On the robot's back, a panel closes an opening 160 mm wide and 80 mm high and carries what the staff and the technician need: a rocker main switch (body 19 x 12.7 mm, snaps in), a start button, a key switch and a charger socket (each a 12 mm threaded barrel with a 15 mm nut), and a 60 mm fan, 15 mm deep, with holes on a 50 mm square.

From the opening's middle, M4 threads wait 92 mm to each side, and the surface is flat. The advertising screen hangs above, from 61 mm up, so stay below that. The fan has to blow out through the panel, and fingers must not reach it. Buttons are pressed with 30 N. Quantity: 200 a year.

Everything here is a hole in a flat sheet, so the panel is laser-cut from 2 mm ABS and painted, with no tool to make.

At 204 x 96 mm it laps the opening by 22 mm at the sides, where the two M4 screws sit, and by 8 mm above and below. Its top edge stays 13 mm under the screen.

The fan takes one side, 46 mm from the middle. Seven slots, 4 mm wide with 4 mm bars between, keep fingers out and open about 1,180 mm², a little over half of the fan's own passage. The four controls stand in a rectangle on the other side, 30 mm apart one way and 40 the other, so that their nuts can be turned. Barrels get 12.3 mm holes, the switch a 19.2 x 12.9 mm cut-out.

CAD program (build123d, mm):

```python
"""Service panel."""

import math
from build123d import *

CLEAR = {2: 2.4, 3: 3.4, 4: 4.5, 5: 5.5, 6: 6.6, 8: 9, 12: 13}
SERVICE_H = 80
SERVICE_SCREW = 92
FAN_X = -46
FAN_HOLES = 50
SERVICE_T = 2
PANEL_THREAD = 12
MAIN_SWITCH_AT, BRAKE_RELEASE_AT, START_AT, CHARGER_AT = (58, 20), (58, -20), (28, 20), (28, -20)
HIGH = (Align.CENTER, Align.CENTER, Align.MAX)


def tan(degrees):
    return math.tan(math.radians(degrees))


def grid(w, h, x=0, y=0):
    return [(x + a * w / 2, y + b * h / 2) for a in (-1, 1) for b in (-1, 1)]


def outline(corners, radii=0):
    """A face through corners (x, y), rounded by one radius or by a radius for each."""
    points, turns = [Vector(*c[:2]) for c in corners], []
    for k, p in enumerate(points):
        r = radii[k] if isinstance(radii, (list, tuple)) else radii
        u, v = (points[k - 1] - p).normalized(), (points[(k + 1) % len(points)] - p).normalized()
        half = math.radians(u.get_angle(v)) / 2
        turns.append((p + u * (r / math.tan(half)), p + (u + v).normalized() * (r / math.sin(half) - r), p + v * (r / math.tan(half))) if r else (p, None, p))
    edges = []
    for (a, mid, b), following in zip(turns, turns[1:] + turns[:1]):
        edges += [Edge.make_three_point_arc(a, mid, b)] if mid is not None else []
        edges += [Edge.make_line(b, following[0])] if (following[0] - b).length > 1e-6 else []
    face = Face(Wire(edges))
    return face if face.normal_at().Z > 0 else -face


def prism(face, plane, start, end, mode=Mode.ADD, taper=0):
    """Extrudes a face of that plane from one height to another."""
    return extrude(plane.offset(start) * face, end - start, dir=plane.z_dir, taper=taper, mode=mode)


def holes(plane, spots, d, depth=None, sunk=0):
    """Holes down from a plane. depth: of a blind one, which ends in the drill's point, or (depth,) for a flat floor."""
    with Locations(*[plane.location * Pos(*p) for p in spots]):
        if isinstance(depth, tuple):
            Cylinder(d / 2, depth[0], align=HIGH, mode=Mode.SUBTRACT)
        elif depth:
            Cylinder(d / 2, depth, align=HIGH, mode=Mode.SUBTRACT)
            with Locations((0, 0, -depth)):
                Cone(0, d / 2, d / 2 / tan(59), align=HIGH, mode=Mode.SUBTRACT)
        else:
            Cylinder(d / 2, 2000, mode=Mode.SUBTRACT)
        if sunk:
            Cone(0, sunk / 2, sunk / 2, align=HIGH, mode=Mode.SUBTRACT)


def rounded_face(w, h, r, x=0, y=0):
    return outline([(x - w / 2, y - h / 2), (x + w / 2, y - h / 2), (x + w / 2, y + h / 2), (x - w / 2, y + h / 2)], r)


def slot_face(a, b, w):
    """A slot between two centres."""
    a, b = Vector(a), Vector(b)
    return Pos((a + b) / 2) * Rot(0, 0, math.degrees(math.atan2(b.Y - a.Y, b.X - a.X))) * rounded_face((b - a).length + w, w, w / 2)


with BuildPart() as panel:
    prism(rounded_face(2 * SERVICE_SCREW + 20, SERVICE_H + 16, 12), Plane.XY, 0, SERVICE_T)
    holes(Plane.XY, [(SERVICE_SCREW, 0), (-SERVICE_SCREW, 0)], CLEAR[4])
    holes(Plane.XY, grid(FAN_HOLES, FAN_HOLES, FAN_X), CLEAR[3])
    holes(Plane.XY, [START_AT, CHARGER_AT, BRAKE_RELEASE_AT], PANEL_THREAD + 0.3)
    prism(rounded_face(19.2, 12.9, 0, *MAIN_SWITCH_AT), Plane.XY, 0, SERVICE_T, Mode.SUBTRACT)
    for y in range(-24, 25, 8):
        reach = math.sqrt(26 ** 2 - y ** 2)
        prism(slot_face((FAN_X - reach, y), (FAN_X + reach, y), 4), Plane.XY, 0, SERVICE_T, Mode.SUBTRACT)

result = panel.part
```
